- Joins the rod of an air cylinder to the crank of an exhaust valve. Distances are from the crank pin's centre.
- The crank is 7.94 mm thick and its arm 15 mm wide, rounded about the pin. With the valve shut, the arm stands 61 degrees from the line back along the rod.
- The pin is 7.9 mm, with a head on one side and a clip on the other, 19.4 mm apart.
- The rod ends in an M10 thread with a lock nut; its tip lies 16 mm behind the pin. Turning the rod must adjust the length.
- Room: a fixed post's surface is 16 mm beside the rod's axis, and screw heads lie 14.9 mm below it.
- Load: 0.8 kN pushing, 0.2 kN pulling.
- Open to the weather; 1,500 a year.

Square bar of 19.05 mm fits between the pin's head and clip and stays clear of the post and screw heads. Mild steel S235 is ample for 0.8 kN: each side of the fork is 5.4 mm thick. It is sawn, slotted, drilled and tapped, then blackened.

The slot is 8.3 mm wide, for 0.36 mm of play on the crank. Its depth comes from the shut position, where the edge of the slanting arm reaches 13.9 mm behind the pin inside the fork. I cut the slot to 15 mm.

Behind it are 13 mm of M10 thread, of which the rod fills 12 mm. The thread runs through into the slot, so the rod can be screwed either way to adjust it. Both eyes are 8 mm and are reamed in one pass, so that the pin runs true. The back end is coned to take off the corners round the lock nut.

The part in CadQuery (millimetres):

```python
"""Clevis. X along the rod, the pin on Z."""

import cadquery as cq

PIN_D = 8
CLEVIS_W, CLEVIS_BACK, CLEVIS_NOSE, FORK_W, FORK_BACK, CLEVIS_CONE = 19.05, 28, 8, 8.3, 15, 4
CLEVIS_TAP = 8.5, 17.5, 10, 15


def turned(points):
    """The solid of a half section (x, radius) about X, x from the back of the clevis."""
    return (
        cq.Workplane("XY", origin=(-CLEVIS_BACK, 0, 0))
        .polyline(points)
        .close()
        .revolve(360, (0, 0, 0), (1, 0, 0))
    )


def drilled(d, depth, thread, thread_depth):
    """A drilled and tapped hole in from the back, with its point."""
    return turned([
        (0, 0),
        (0, thread / 2),
        (thread_depth, thread / 2),
        (thread_depth, d / 2),
        (depth, d / 2),
        (depth + 0.3 * d, 0),
    ])


half = CLEVIS_W / 2
cone = turned([
    (0, 0),
    (0, half - 0.2),
    (CLEVIS_CONE + 0.2, half + CLEVIS_CONE),
    (50, half + CLEVIS_CONE),
    (50, 0),
])

result = (
    cq.Workplane("XY", origin=(-CLEVIS_BACK, 0, 0))
    .box(CLEVIS_BACK + CLEVIS_NOSE, CLEVIS_W, CLEVIS_W, centered=(False, True, True))
    .faces(">Z")
    .workplane(origin=(0, 0, 0))
    .hole(PIN_D)
    .intersect(cone)
    .cut(cq.Workplane("XY").box(2 * FORK_BACK, 2 * CLEVIS_W, FORK_W))
    .cut(drilled(*CLEVIS_TAP))
)
```
